This ring forms the mouth of a top-loading autoclave. The lid seals and locks in it. Heights are from its lower face, radii from the chamber's axis, in mm.
- Below: chamber wall, radius 200 to 203, welded on.
- Lid: a plate of radius 208, 16 thick, lowered onto a 3 thick gasket flange (radius 198 to 207). The gasket's lip hangs 13.5 below the flange. Its widest point, radius 201.3, is 10 below and needs about 0.8 interference.
- Lock: six segments, 8 thick, slide on the lid from radius 208 out to 220, with 13 gaps between them.
- Steam at 2.4 bar lifts the lid with 0.24 × π × 201² = 30 kN.
- Outside: a hinge shelf is welded on at height 31 to 41. The deck's opening has radius 233.
- Two lid springs press on the rear top edge, radius 230, height 55, with 930 N each.
- Saline, 134 °C steam, ethanol.
- 300 a year.

Seat, sealing cone and lock groove must share one axis, so I turn them all in a single 316L ring on a large lathe.

The gasket rests on a ledge 15.5 mm up, which keeps its lip 2 mm above the lower face. Below the ledge the bore narrows from radius 202.7 to 200. Where the lip is widest the cone measures 200.5, giving the 0.8 mm interference, and its slope leads the lip in.

The mouth, radius 212, clears the lid by 4 mm. The groove is 9 mm high for 8 mm segments and 2 mm deeper than they reach. They bear over 6 mm of radius: 30,000 / (1,285 × 6) = 4 MPa. The lip's underside rises toward the mouth, so segments still enter when a fresh gasket holds the lid high.

Behind the groove 10 mm of wall remains. At 21 N per mm it sees 21/10 + 6 × 21 × 10 / 10² = 15 MPa.

Outside, the ring tapers to radius 206 at the foot, which saves weight and leaves a 3 mm step for the weld.

The part in FreeCAD (millimetres):

```python
"""Rim."""

import FreeCAD as App
import Part
from FreeCAD import Vector

BORE_R = 200
WALL = 3
SHELL_R = BORE_R + WALL
RIM_H = 55
RIM_R = 232
MOUTH_R = 212
GROOVE_R = 222
LEDGE_H, GROOVE_H = 15.5, (34, 43)


def turned(points):
    corners = [Vector(r, 0, z) for r, z in points]
    face = Part.Face(Part.makePolygon(corners + corners[:1]))
    return face.revolve(Vector(0, 0, 0), Vector(0, 0, 1), 360)


RIM_BORE = [(BORE_R, 0), (BORE_R, 3), (BORE_R + 2.7, LEDGE_H), (MOUTH_R, LEDGE_H), (MOUTH_R, RIM_H - 3), (MOUTH_R + 3, RIM_H)]
RIM_OUTSIDE = [(SHELL_R + 3, 0), (RIM_R, 22), (RIM_R, RIM_H - 2), (RIM_R - 2, RIM_H)]
RIM_GROOVE = [(MOUTH_R - 1, GROOVE_H[0]), (GROOVE_R, GROOVE_H[0]), (GROOVE_R, GROOVE_H[1]),
              (MOUTH_R + 2, GROOVE_H[1]), (MOUTH_R - 1, GROOVE_H[1] + 1.2)]  # the lead-in draws the lid onto its seat

result = turned(RIM_OUTSIDE + RIM_BORE[::-1]).cut(turned(RIM_GROOVE))
Part.show(result)
```
